A 38 mm cable harness runs down through the turning waist of a robot and twists by 170° each way, and something must keep it off the steel and iron round it. From a recess 130 mm wide and 2 mm deep at the top, the hole is 116 mm in diameter for 62 mm and then 120 mm down to 195 mm, where it ends in a bare steel edge above an open space; both parts of the hole turn together. A flat cap in two halves, with a 46 mm hole for the harness, will close over the recess, the loose cable ends have to be drawn through, so leave as much bore as you can, and 20 a year are needed.

Cables that twist against an edge wear through, so the guard has to be smooth, softer than the steel, and longer than the hole. I turn it from cast nylon tube: at 20 a year no mould is worth making, and nylon slides well against cable sheaths.

The outside is 115 mm. At 115.8 mm it would slide into the 116 mm hole only while the nylon is dry: in room air it takes up water and grows by about 0.5%, or 0.6 mm, against 0.2 mm of play. At 115 mm it keeps 0.4 mm of play after that growth and also clears the 120 mm hole. A bore of 104 mm leaves a 5.5 mm wall and plenty of room for the loose ends. The tube hangs 197 mm below its collar, so it covers the steel edge and passes it by 2 mm.

The collar is 128 mm across and 2 mm thick. It lies flush in the recess, where the cap holds it down without any screw of its own. The bore's lower edge is rounded by 3 mm, since the harness leans on it. The upper one is bevelled so that the loose ends don't catch as they are drawn through; after that the cap's 46 mm hole keeps the harness away from it. A bevel outside leads the tube in.

CAD program (build123d, mm):

```python
"""Cable sleeve."""

from build123d import *

def way(side):
    """The unit vector of "+X" to "-Z"."""
    return Vector(*((side[1] == a) * int(side[0] + "1") for a in "XYZ"))


def spot(side, level, u, v):
    """The point at this level along the side's axis; u and v are the other two coordinates, in their order."""
    return Vector(*{"X": (level, u, v), "Y": (u, level, v), "Z": (u, v, level)}[side[-1]])


def facing(side, level, at=(0, 0), turn=0):
    """A place on that side of a piece, with its z pointing out."""
    return Plane(spot(side, level, *at), x_dir=spot(side, 0, 1, 0), z_dir=way(side)).location * Rot(0, 0, turn)


def half_section(profile):
    with BuildSketch(mode=Mode.PRIVATE) as half:
        Polygon(*(p[:2] for p in profile), align=None)
        for r, level, radius in (p for p in profile if len(p) == 3):
            fillet(half.vertices().sort_by_distance((r, level, 0))[0], radius)
    return half.sketch


CABLE_SLEEVE_L = 197
CABLE_SLEEVE = [(52, -CABLE_SLEEVE_L, 3), (56, -CABLE_SLEEVE_L), (57.5, 2 - CABLE_SLEEVE_L), (57.5, 0), (64, 0), (64, 2), (54, 2), (52, 0)]  # in room air the nylon's outside grows by 0.6
profile = CABLE_SLEEVE
axis = "Z"
at = (0, 0)

with BuildPart() as part:
    with BuildSketch(Plane.XZ):
        add(half_section(profile))
    revolve(axis=Axis.Z)

result = part.part if (axis, at) == ("Z", (0, 0)) else facing("+" + axis, 0, at) * part.part
```
